Outer shell of a toy robot's rigid leg; 20,000 a year. Datum: the leg's middle, on top of the foot; "in" is towards the other leg.
- Inner leg plate: its face is 4.25 in. Edge notches, 4 mm long, are at heights 6.8 and 33.8. Flanges leave 24.2 mm between them.
- Foot: a slot of 8.4 × 0.5, 4.4 out.
- Torso floor: at height 43.8, with an opening that ends 4.65 out and 12.15 ahead and behind, its outer corners cut by 4.4.
- Motor plate, inside the torso: 0.5 thick, outer face 7 in. Upright slots of 0.6 × 4 are at height 49.3, 11.9 ahead and behind. The hip below it tops out at 41.9.
- Inside the leg, a strip swings from 9 behind to 7 ahead; a stud ends 2.1 out.
- A hand that squeezes the feet must not bend the leg at the hip.

The squeeze decides the top of this part. If the leg ended at the hip, only the hip's thin fold would resist. So the channel runs 2 mm into the torso, and from each side a stay reaches in over the hip to the motor plate. The stay butts on the plate, and its tab goes through the slot and folds behind. That second hold is 7.4 mm above the hip.

The section is 24 mm deep with 4.4 mm chamfers, which follows the floor's opening with 0.15 mm to spare. It takes four 45 degree bends in 0.25 mm steel, so it needs no draw, and it leaves the swinging strip free.

Four tabs, 3.6 mm wide, lock into the inner plate's notches. One 8 mm tab at the bottom goes through the foot's slot and folds outward under its top. The blank carries all seven tabs. Plating and lacquer follow the bending.

The model, in CadQuery:

```python
"""Leg channel. Origin: the leg's middle, on the foot's top; the open side looks toward -x."""

from math import radians, tan
import cadquery as cq

TIN = 0.25  # shells, legs and feet: tinned DC01
FOLD_R = 0.15  # inside a folded tab or flange
TAB_PLAY = 0.4  # along each slot and notch that takes a tab
LEG_X = 14.5  # each leg's and foot's middle
FOOT_TOP = 7.7
LEG_W, LEG_D, LEG_CHAMFER, LEG_R = 9, 24, 4.4, 0.5
LEG_TAB_Z, LEG_TAB_W, LEG_TAB_L = (14.5, 41.5), 3.6, 2
ANKLE_TAB_W, ANKLE_TAB_L = 8, 1.8
HIP_TOP = 49.6
LEG_TOP, STAY_Z, STAY_R = 53.5, 57, 1  # each channel enters the torso, where two stays are tabbed to a motor plate
PLATE_T = 0.5
PLATE_IN = 7

x, y, edge = (LEG_W - TIN) / 2, (LEG_D - TIN) / 2, TIN - LEG_W / 2
plate, low, high = PLATE_IN + PLATE_T - LEG_X, HIP_TOP + TAB_PLAY - FOOT_TOP, STAY_Z + LEG_TAB_W / 2 + STAY_R - FOOT_TOP


def prism(out):
    """The leg's filled section, its walls moved out from the sheet's middle line."""
    return (
        cq.Workplane("XY")
        .box(x + out - edge, 2 * (y + out), LEG_TOP - FOOT_TOP, centered=(False, True, False))
        .translate((edge, 0, 0))
        .edges("|Z and >X")
        .chamfer(LEG_CHAMFER + out * (1 - tan(radians(22.5))))
        .edges("|Z and (not <X)")
        .fillet(LEG_R + TIN / 2 + out)
    )


def tab(root, along, toward, width, lead, length, tip):
    """A strip that leaves its root along one direction and is folded toward the other. Its tip has round corners."""
    strip = (
        cq.Workplane("XY")
        .moveTo(0, -TIN / 2)
        .hLine(lead)
        .tangentArcPoint((FOLD_R + TIN, FOLD_R + TIN))
        .vLine(length)
        .hLine(-TIN)
        .vLine(-length)
        .tangentArcPoint((-FOLD_R, -FOLD_R))
        .hLine(-lead)
        .close()
        .extrude(width / 2, both=True)
        .faces(">Y")
        .edges("|X")
        .fillet(tip)
    )
    normal = cq.Vector(*along).cross(cq.Vector(*toward))
    return cq.Workplane(obj=strip.val().moved(cq.Plane(root, along, normal).location))


channel = prism(TIN / 2).cut(prism(-TIN / 2))

for s in (-1, 1):  # each stay butts on the motor plate, and its tab is folded behind it
    stay = (
        cq.Workplane("XY")
        .box(edge + 3 - plate, TIN, high - low, centered=(False, True, False))
        .translate((plate, s * y, low))
        .edges("(<X and <Z) or (>X and >Z)")
        .fillet(STAY_R)
        .edges("<X and >Z")
        .fillet(STAY_R / 2)
    )
    channel = channel.union(stay)
    channel = channel.union(
        tab((plate, s * y, STAY_Z - FOOT_TOP), (-1, 0, 0), (0, -s, 0), LEG_TAB_W, PLATE_T - FOLD_R, LEG_TAB_L, tip=1.2)
    )

for z in LEG_TAB_Z:
    for s in (-1, 1):
        channel = channel.union(
            tab((edge, s * y, z - FOOT_TOP), (-1, 0, 0), (0, -s, 0), LEG_TAB_W, TIN - FOLD_R, LEG_TAB_L, tip=1.6)
        )

# through the foot's top and outward under it
channel = channel.union(tab((x, 0, 0), (0, 0, -1), (1, 0, 0), ANKLE_TAB_W, TIN - FOLD_R, ANKLE_TAB_L, tip=1.2))

result = channel
```
